A thin-foil bellows has to be joined to the housing of a vacuum feedthrough, and this ring does it. Heights count from its seat in the housing.

- Housing: 304 stainless steel, 21 mm bore with a seat 0.3 mm wide; the surrounding surface lies 0.6 above the seat. The joint is made from above, last of all, with a ball bearing already in place 3 mm below.
- Bellows: 316L stainless steel, 19 outside, 12 inside, foil 0.08 thick. Its end lies at 2.1, and its rim is joined from the side.
- A 10 mm crank rod turns in the middle and must not touch.
- A rotating sleeve with a 23 mm bore begins at 1.3.
- Both joints are gas-tight to 1e-9 mbar l/s, with vacuum inside and one atmosphere outside.
- Needed: 500 a year.

Two very different welds meet in this ring, and each wants a thin edge. I turn it from 304, which joins well to the housing and the bellows.

The outer rim is 20.97 mm across and 0.6 mm thick, so it drops into the bore and lies level with the surface around it. A pulsed laser can then melt right through it into the narrow seat. How warm the bearing below gets must be measured on the first weld.

At the top, a lip 19 mm across and 0.25 mm thick matches the bellows' rim. The body under it is only 17.5 mm, so the lip stands out by 0.75 mm. A thick edge would draw the heat away from 0.08 mm foil; this one melts with it, and the beam reaches it from the side.

The 12 mm bore continues the bellows' bore and clears the crank rod by 1 mm.

CAD program (CadQuery, mm):

```python
"""Base plate."""

import cadquery as cq

PLAY = 0.03  # a slip fit's clearance, off the shaft
BELLOWS_D = 19
BELLOWS_BORE = 12
LIP_T, LIP_ROOT_D = 0.25, 17.5  # the bellows' end diaphragm lies on this lip, and is welded to it rim to rim
BASE_D, BASE_RIM, BASE_L = 21, 0.6, 2.1

plate = (
    cq.Workplane("XY")
    .circle((BASE_D - PLAY) / 2)
    .extrude(BASE_RIM)
    .faces(">Z")
    .workplane()
    .circle(LIP_ROOT_D / 2)
    .extrude(BASE_L - LIP_T - BASE_RIM)
    .faces(">Z")
    .workplane()
    .circle(BELLOWS_D / 2)
    .extrude(LIP_T)
    .faces(">Z")
    .workplane()
    .hole(BELLOWS_BORE)
)

result = plate
```
